Job: lower ball race of a caster's swivel head, and the fixed half of its swivel lock.

Datum is the underside of the plate it is clamped against; distances run down from there. The stem passes through with a neck 13 mm across flats and is riveted underneath with a 17 mm head.

The fork's crown turns round it, with a 26.5 mm hole. 17 balls of 5.5 mm run under the crown on a 30.8 mm circle, centres at 5.98 mm. They hold the fork's front up when the wheel load tips it.

To lock, two teeth on the brake rise from below. Each is 4.2 mm wide, they are 10 mm apart between centres, and they stand 24 to 26 mm from the axis. Their tips are at 13.1 mm when free and 8.6 mm when locked. They bring 500 N each. The fork may slew 30 degrees at most before they drop in. Stay within 30 mm radius. 200,000 a year, greased.

A hat shape serves both jobs. The boss, 25.1 mm across, rises through the crown's hole with 0.7 mm to spare and is clamped at its flat top. The inner corner between boss and brim, with a 2.85 mm radius, is the ball track.

The brim lies 8.8 to 10.7 mm down. Free teeth clear it by about 2.5 mm, and locked ones reach right through its 1.9 mm.

At that radius a 10 mm tooth spacing makes 16 gaps, one every 22.5 degrees. Gaps of 5.4 mm let 4.2 mm teeth drop in easily. Between them the brim is 3.8 mm wide at the root, and 500 N at 1.9 mm from there gives about 210 MPa.

S355 sheet carries that. It is drawn in steps, the track is restruck, then gaps and hexagon are cut so that they stay in line. Zinc plated.

The part in FreeCAD (millimetres):

```python
"""Lock cup. Lower track, with the teeth of the swivel lock round its brim.

z = 0 is the underside of the brim and z runs up; the brief's datum is the flat top, at z = 10.66.
"""

from math import cos, radians, sin, sqrt

import FreeCAD as App
import Part
from FreeCAD import Vector

HEIGHT = 153
BALL_D = 5.5
UPPER_R = 20.5
TRACK_R = 2.85
BALL_PLAY = 0.03
CAP_T = 2.28
CAP_RISE = 2.8
FORK_T = 2.28
CROWN_Z = 146.5
CUP_T, CUP_R, CUP_BEND, CUP_TEETH, GAP_W, GAP_R = 1.9, 28.5, 1.9, 16, 5.4, 23.5
COLLAR_H = CAP_RISE + 0.5  # collar of the stem, 0.5 mm higher than the raised ball track of the plate above
EDGE_R = TRACK_R + FORK_T
CAP_Z = HEIGHT - COLLAR_H - CAP_T
UPPER_Z = CAP_Z + CAP_RISE - BALL_PLAY - BALL_D / 2
GROOVE_Z = UPPER_Z - BALL_D / 2 - BALL_PLAY + TRACK_R
LOWER_R = UPPER_R - sqrt((TRACK_R + EDGE_R) ** 2 - (GROOVE_Z - CROWN_Z + EDGE_R) ** 2)
LOWER_Z = CROWN_Z - FORK_T - BALL_PLAY - BALL_D / 2
BOSS_R, CUP_DEPTH = LOWER_R - TRACK_R - CUP_T, CAP_Z - LOWER_Z + BALL_D / 2 + BALL_PLAY
NECK_AF = 13
NECK_HOLE = NECK_AF + 0.2

AXIS = Vector(0, 0, 1)


def line(start, end):
    return Part.LineSegment(start, end).toShape()


def quarter(start, end, centre):
    radius = (start - centre).Length
    middle = centre + (start + end - centre * 2).normalize() * radius
    return Part.Arc(start, middle, end).toShape()


# A round pressing: its underside runs outward, its top side back to the axis.
bend = Vector(BOSS_R - CUP_BEND, 0, CUP_DEPTH - CUP_BEND)
track = Vector(LOWER_R, 0, TRACK_R + CUP_T)
points = [
    Vector(0, 0, CUP_DEPTH),
    Vector(BOSS_R - CUP_BEND, 0, CUP_DEPTH),
    Vector(BOSS_R, 0, CUP_DEPTH - CUP_BEND),
    Vector(BOSS_R, 0, TRACK_R + CUP_T),
    Vector(LOWER_R, 0, 0),
    Vector(CUP_R, 0, 0),
    Vector(CUP_R, 0, CUP_T),
    Vector(LOWER_R, 0, CUP_T),
    Vector(BOSS_R + CUP_T, 0, TRACK_R + CUP_T),
    Vector(BOSS_R + CUP_T, 0, CUP_DEPTH - CUP_BEND),
    Vector(BOSS_R - CUP_BEND, 0, CUP_DEPTH + CUP_T),
    Vector(0, 0, CUP_DEPTH + CUP_T),
]
profile = Part.Wire([
    line(points[0], points[1]),
    quarter(points[1], points[2], bend),
    line(points[2], points[3]),
    quarter(points[3], points[4], track),
    line(points[4], points[5]),
    line(points[5], points[6]),
    line(points[6], points[7]),
    quarter(points[7], points[8], track),
    line(points[8], points[9]),
    quarter(points[9], points[10], bend),
    line(points[10], points[11]),
    line(points[11], points[0]),
])
dish = Part.Face(profile).revolve(Vector(0, 0, 0), AXIS, 360)

corner_r = NECK_HOLE / sqrt(3)
corners = [Vector(corner_r * cos(radians(60 * i)), corner_r * sin(radians(60 * i)), 0) for i in range(6)]
hexagon = Part.Face(Part.makePolygon(corners + corners[:1]))
neck_hole = hexagon.extrude(Vector(0, 0, CUP_DEPTH + CUP_T))

gap = Part.makeBox(10, GAP_W, CUP_DEPTH + CUP_T, Vector(GAP_R, -GAP_W / 2, 0))
gap = gap.makeFillet(1, [e for e in gap.Edges if e.BoundBox.ZLength > 1])
gaps = [gap.rotated(Vector(0, 0, 0), AXIS, (i + 0.5) * 360 / CUP_TEETH) for i in range(CUP_TEETH)]

result = dish.cut([neck_hole] + gaps).removeSplitter()
Part.show(result)
```
